Design the load deck's sheet for a self-driving flatbed. Crates and tools are dropped on it outdoors, by renters who take little care.

The datum is the deck's middle, at the level of its supports' top faces.
1. Two cross supports, 1,060 long, offer flat faces from 566 to 615 ahead of and behind the middle. Each has slots for M8 screws at ±200 and ±480 sideways, 595 from the middle; two more at ±35 are used at the rear only.
2. Four stiffening tubes, 40 wide and 1,100 long, run lengthwise beneath, centred at ±130 and ±390.
3. End rails bolt on at both ends, 635 from the middle: M8 at ±170 and ±400, M10 at ±515, all 25 below the datum. The tip of a camera bracket's M4 screw needs a clearance hole at the centre, 22 below.
4. Load: 6,670 N spread out, or 1 kN from a crate's corner anywhere.
5. Width: at most 1,150.
6. 150 a year.

A flat sheet with its four edges folded down does three jobs in one piece: it is the floor, it stiffens its own border, and it gives the end rails a face to bolt to. It is laser-cut and folded from S235, which welds readily to the tubes beneath.

The crate's corner sets the thickness. Between two tubes the sheet spans 220 mm. 1 kN in the middle, carried by a strip as wide as the span, gives 55,000 / (220 x 4² / 6) = 94 MPa in 4 mm sheet. In 2 mm it would be 375 MPa, and the deck would dent for good.

The sheet measures 1,270 x 1,110 mm. Its rims are 45 mm deep overall, which leaves 11.5 mm of steel under the M8 holes. The rims stop 10 mm short of each corner, so the folds don't collide. All M8 holes are 9 mm, and those for the M10 bolts 11 mm.

CAD program (build123d, mm):

```python
"""Deck. The origin is the middle of its top face, 4 above the brief's datum, and +y is forward. DECK_Z and the heights of the end rails' bolts and screws count from the ground."""

from build123d import *

def both(spots):
    """The spots and their mirror images across the first coordinate."""
    return [(side * a, b) for a, b in spots for side in (1, -1)]


CLEAR = {3: 3.4, 4: 4.5, 5: 5.5, 6: 6.6, 8: 9, 10: 11}  # clearance holes
PLATE = 4
DECK_L = 1270
DECK_W = 1110
DECK_Z = 597
DECK_RIM = 45
DECK_SCREWS, DECK_SCREW_Y = (-480, -200, 200, 480), 595
POST_X = 515
SOCKET_BOLT_Z = (568, 510)
FASCIA_BOLTS = both([(170, 568), (400, 568)])
MOUNT_SCREWS = [(0, 546), (0, 571)]
TOW_FOOT_BOLTS = both([(35, DECK_SCREW_Y)])


def rods(d, z, spots=((0, 0),), plane=Plane.XY, mode=Mode.ADD):
    with Locations(*(plane.location * Pos(a, b, sum(z) / 2) for a, b in spots)):
        Cylinder(d / 2, abs(z[1] - z[0]), mode=mode)


def holes(d, spots=((0, 0),), z=(-2000, 2000), plane=Plane.XY):
    rods(d, z, spots, plane, Mode.SUBTRACT)


def prism(face, plane, z, mode=Mode.ADD):
    """Extrudes a flat outline on a plane, between two distances from it."""
    extrude(plane.offset(z[0]) * face, z[1] - z[0], dir=plane.z_dir, mode=mode)


def folded(points, t, radius):
    """Section of bent sheet. The points are the sharp corners of one face; the metal lies to the left of them."""
    path = [Vector(*p) for p in points]
    ways = [(b - a).normalized() for a, b in zip(path, path[1:])]
    lefts = [Vector(-w.Y, w.X) for w in ways]
    other = [p + (a + b) * (t / (1 + a.dot(b))) for p, a, b in zip(path, [lefts[0], *lefts], [*lefts, lefts[-1]])]
    with BuildSketch() as section:
        Polygon(*path, *reversed(other), align=None)
        for p, q, a, b in zip(path[1:], other[1:], ways, ways[1:]):
            outer, inner = (p, q) if a.cross(b).Z > 0 else (q, p)
            fillet(section.vertices().sort_by_distance(outer)[0], radius + t)
            fillet(section.vertices().sort_by_distance(inner)[0], radius)
    return section.sketch.faces()[0]


def shifted(spots, centre):
    return [(centre[0] + a, centre[1] + b) for a, b in spots]


SIDE = Plane.YZ
END = Plane(origin=(0, 0, 0), x_dir=(-1, 0, 0), z_dir=(0, 1, 0))  # (to the right, z) as seen from outside the front end

x, y, rim = DECK_W / 2, DECK_L / 2, -DECK_RIM
with BuildPart() as p:
    prism(folded([(x, rim), (x, 0), (-x, 0), (-x, rim)], PLATE, 5), END, (10 - y, y - 10))
    prism(folded([(y, rim), (y, 0), (-y, 0), (-y, rim)], PLATE, 5), SIDE, (10 - x, x - 10))
    holes(CLEAR[8], [(a, end * DECK_SCREW_Y) for a in DECK_SCREWS for end in (1, -1)] + [(x, -y) for x, y in TOW_FOOT_BOLTS])
    holes(CLEAR[8], shifted(FASCIA_BOLTS + MOUNT_SCREWS[1:], (0, -DECK_Z)), plane=END)
    holes(CLEAR[10], both([(POST_X, SOCKET_BOLT_Z[0] - DECK_Z)]), plane=END)

result = p.part
```
